Needed: 8,000 a year of a part that anchors a plastic clip to the side of a drone's sealed body. The clip holds a folded arm during transport.
- The body's wall is 3.5 mm of glass-filled nylon, with two 4.5 mm holes 24 mm apart on a level line. The part sits inside, centred on them.
- The clip stands outside. Its foot is 36 mm high, with the holes at mid-height, and its screws are M4.
- The arm can load the clip with 90 N up or down, 65 mm from the wall.
- The clip is changed from outside, with the body closed, so nothing inside may turn or drop.
- Cables pass close by: keep within 45 mm along the wall, 15 mm in height and 5 mm in depth, all included.
- No water may enter through the holes.

90 N at 65 mm is 5.9 N m. Tilting about the foot's edge, 18 mm from the screws, it pulls them with about 330 N together. Loose nuts would press that into small rings of nylon, and would spin once the body is closed.

One plate with two clinch nuts solves both. It measures 38 × 14 × 1.5 mm and spreads the pull over about 480 mm² of wall, or 0.7 MPa. Since it holds both nuts, neither can turn. Bonded to the wall, it stays put when the screws are out, and the adhesive seals round the holes. The nuts are open behind, so the screws are set in sealant.

The 5.4 mm holes suit M4 clinch nuts and leave 4.3 mm of metal to the sides and ends. That puts their centres 7 mm from the edges, and catalogues ask for 6.9 mm for M4. A plate of 37 × 13 mm would give 6.5 mm, 0.4 mm short: the edge can then bulge as a nut is pressed in, and the nut grips less. At 38 × 14 mm the plate stays inside the 45 × 15 allowed. With 2 mm nuts the depth is 3.5 mm, inside the 5 allowed. 5052-H32 sheet is soft enough for the nuts to clinch. It is cut by laser, with 3 mm corners, and needs no bending.

The part in build123d (millimetres):

```python
"""Clip plate."""

from build123d import *

CLINCH = {3: (4.2, 6.3, 1.5), 4: (5.4, 7.9, 2), 5: (6.4, 8.7, 2)}  # self-clinching nuts: hole, body and height
CLIP_SCREW_Y = 12
CLIP_PLATE, CLIP_PLATE_T = (38, 14), 1.5  # holds a clip's nuts inside the frame, their centres 7 from its edges


def pair(points):
    return [(side * x, y) for x, y in points for side in (1, -1)]


drilled = True
size = CLIP_PLATE
corner = 3
thick = CLIP_PLATE_T
holes = [(at, CLINCH[4][0]) for at in pair([(CLIP_SCREW_Y, 0)])] * drilled

with BuildPart() as plate:
    with BuildSketch():
        RectangleRounded(*size, corner)
        for at, d in holes:
            with Locations(at):
                Circle(d / 2, mode=Mode.SUBTRACT)
    extrude(amount=thick)

result = plate.part
```
